- Where: first reduction after the motor in a toy servo, free on a fixed 1.4 mm steel pin. z = 0 at its resting face, on a 3.0 mm pad.
- Driven 41:8 by a brass pinion, 8 teeth, module 0.3, 20 degrees, shift +0.3, centre 7.4 mm, z -0.25 to 0.9.
- Drives a 41-tooth wheel, module 0.3, shift -0.35, centre 7.7 mm, z 2.45 to 3.75, at 4.1:1. That wheel reaches over this gear, and 0.45 mm must stay between them.
- A fixed bridge stands 6.5 mm from the axis; the side walls are at 6.6 mm.
- The next gear on the pin rests at z 4.08.
- 0.012 N m at stall, up to 3,700 rpm, greased.
- 200,000 a year.

This is the fastest and least loaded moulded gear: 12 / 6.2 is about 2 N at the wheel's teeth. A thin acetal disc is enough, and its 0.9 mm face matches the motor pinion's upper end.

With 41 teeth and a shift of -0.3, the wheel is 12.7 mm across and passes the bridge with 0.14 mm to spare. The gates need a recess below, 0.3 mm deep. To keep the web at 0.9 mm, it is dished up by the same amount on top.

The 10-tooth pinion has to reach up to the next wheel and is only 2.5 mm thick at its roots. A 3.6 mm hub stiffens its lower part up to z 2.0, which leaves the 0.45 mm asked for. The pinion ends at z 4.05. The bore has 0.03 mm of play on the pin and a chamfer at its mouth.

The model, in build123d:

```python
"""First gear."""

import math
from build123d import *

DECK_Z = 15.1
BRIDGE_Z = 18.05
STAGES = (
    (0.3, 8, 41, -0.3, 0.9),
    (0.3, 10, 41, -0.35, 1.3),
    (0.4, 9, 28, 0.4, 2.65),
    (0.5, 10, 23, 0.53, 4.3),
)
PRESSURE_ANGLE, PINION_SHIFTS = 20, (0.3, 0.35, 0.35, 0.35)
MESH_WAYS = (0, 180, 0, 0)  # the direction from each pinion to its wheel
PINION_FLANKS, WHEEL_FLANK = (1.7, 1.65, 1.7, 1.75), 1.85  # a full-round root starts so many modules under the tip
MIDDLE_PIN_D = 1.4
BORE_PLAY = 0.03
PIN_CHAMFER = 0.1
THRUST = 0.12
GREASE = 0.03
WHEEL_GAP = 0.45
UNDERSIDES = (
    (3.0, 7.0, 0.3, 5.0),
    (2.6, 9.6, 0.5, 8.2),
    (3.2, 8.2, 0.3, 5.7),
)
GEAR_2_RIM = UNDERSIDES[1][2]  # the rim hangs down round the bridge
GEAR_1_Z, GEAR_2_Z = DECK_Z + THRUST + GREASE, BRIDGE_Z + GREASE
GEAR_3_Z = GEAR_2_Z - GEAR_2_RIM + STAGES[1][4] + WHEEL_GAP
GEAR_1_HEIGHT = GEAR_3_Z - GREASE - GEAR_1_Z
GEAR_1_HUB_D, GEAR_1_HUB, GEAR_1_WEB_D = 3.6, 2.0, 8.4
UP = (Align.CENTER, Align.CENTER, Align.MIN)


def level(z):
    return Plane.XY.offset(z)


def polar(r, angle):
    return r * math.cos(math.radians(angle)), r * math.sin(math.radians(angle))


def tip_radius(module, teeth, shift):
    return module * (teeth / 2 + 1 + shift)


def gear_plan(module, teeth, shift, flank, turn):
    """Involute teeth with full-round roots; the first tooth points along x, turned by turn."""
    pressure = math.radians(PRESSURE_ANGLE)
    base = module * teeth / 2 * math.cos(pressure)
    tip = tip_radius(module, teeth, shift)
    foot = tip - flank * module
    start = max(base, foot)
    pitch = 360 / teeth

    def half_tooth(r):
        roll = math.acos(min(base / r, 1))
        return math.degrees((math.pi / 2 + 2 * shift * math.tan(pressure)) / teeth + math.tan(pressure) - pressure - math.tan(roll) + roll)

    radii = [start + (tip - start) * f for f in (0, 0.1, 0.3, 0.6, 1)]
    lean = math.degrees(math.acos(base / start))
    with BuildSketch(mode=Mode.PRIVATE) as plan:
        with BuildLine():
            for k in range(teeth):
                a = turn + k * pitch
                for side in (-1, 1):
                    Spline([polar(r, a + side * half_tooth(r)) for r in radii])
                    if start > foot:
                        Line(polar(foot, a + side * half_tooth(start)), polar(start, a + side * half_tooth(start)))
                ThreePointArc(polar(tip, a - half_tooth(tip)), polar(tip, a), polar(tip, a + half_tooth(tip)))
                TangentArc(polar(foot, a + half_tooth(start)), polar(foot, a + pitch - half_tooth(start)), tangent=polar(-1, a + half_tooth(start) - lean))
        make_face()
    return plan.sketch


def pinion_plan(stage):
    module, teeth = STAGES[stage][:2]
    return gear_plan(module, teeth, PINION_SHIFTS[stage], PINION_FLANKS[stage], MESH_WAYS[stage])


def wheel_plan(stage):
    """A gap faces the pinion's tooth."""
    module, _, teeth, shift, _ = STAGES[stage]
    return gear_plan(module, teeth, shift, WHEEL_FLANK, MESH_WAYS[stage] + 180 + 180 / teeth)


def compound_gear(stage, height, pin_d, hang=0):
    """The wheel of one stage under the pinion of the next. Its thrust hub stands on z = 0, in a recess that keeps the gates clear"""
    face, underside, bore = STAGES[stage][4], THRUST - hang, (pin_d + BORE_PLAY) / 2
    hub_d, recess_d, recess, _ = UNDERSIDES[stage]
    with BuildPart(mode=Mode.PRIVATE) as gear:
        with BuildSketch(level(underside)):
            add(wheel_plan(stage))
        extrude(amount=face)
        with Locations((0, 0, underside)):
            Cylinder(recess_d / 2, recess, align=UP, mode=Mode.SUBTRACT)
        Cylinder(hub_d / 2, underside + recess, align=UP)
        with BuildSketch(level(underside + face)):
            add(pinion_plan(stage + 1))
        extrude(amount=height - underside - face)
        Cylinder(bore, height, align=UP, mode=Mode.SUBTRACT)
        Cone(bore + PIN_CHAMFER, bore, PIN_CHAMFER, align=UP, mode=Mode.SUBTRACT)
    return gear.part


top = STAGES[0][4]
with BuildPart() as gear:
    add(compound_gear(0, GEAR_1_HEIGHT, MIDDLE_PIN_D, THRUST))
    for d, rise in ((GEAR_1_WEB_D, UNDERSIDES[0][2]), (GEAR_1_HUB_D, GEAR_1_HUB - top)):  # the web is dished up over the recess
        with BuildSketch(level(top)):
            Circle(d / 2)
            Circle((MIDDLE_PIN_D + BORE_PLAY) / 2, mode=Mode.SUBTRACT)
        extrude(amount=rise)

result = gear.part
```
